M10 bolts clamp tools and suspension brackets to hollow box-section members of a field robot, and each bolt needs a support inside the member so that tightening doesn't dent its walls. All the members measure 40 mm in the bolt's direction, with walls of 2 or 2.5 mm; the narrowest is 30 mm across, and the hole through it may be no larger than 18 mm. The bolt is tightened to 20 kN. The support must stay in place when the bolt is taken out, and it shouldn't let water into the member. With 23 on each robot, 1,150 are needed a year.

A plain tube through the member carries the clamping force from one face to the other. I take 16 mm tube with a 2.5 mm wall. Its 11 mm bore gives the M10 bolt 1 mm of clearance, and its section is π/4 × (16² − 11²) = 106 mm². At 20 kN that is 189 MPa, within the 235 of mild steel, though a harder-driven bolt would use up the margin.

The length is 40 mm, flush with both faces, so that the bolt's head and the clamped part seat on the sleeve. It is welded round both ends, which keeps it in place and shuts the member against water. Both welds are then ground flush with the faces, or the head and the clamped part would ride on the bead.

At over a thousand a year the part should need nothing but a saw stop: standard tube, two square cuts, no turning.

The model, in FreeCAD:

```python
"""Crush sleeve."""

import FreeCAD as App
import Part
from FreeCAD import Vector

SHANK = (30, 40, 2.5)
CRUSH_SLEEVE = (16, 2.5)

diameter, wall = CRUSH_SLEEVE
length = SHANK[1]
start = Vector(-length / 2, 0, 0)
axis = Vector(1, 0, 0)

outer = Part.makeCylinder(diameter / 2, length, start, axis)
bore = Part.makeCylinder(diameter / 2 - wall, length, start, axis)
sleeve = outer.cut(bore)

result = sleeve
Part.show(result)
```
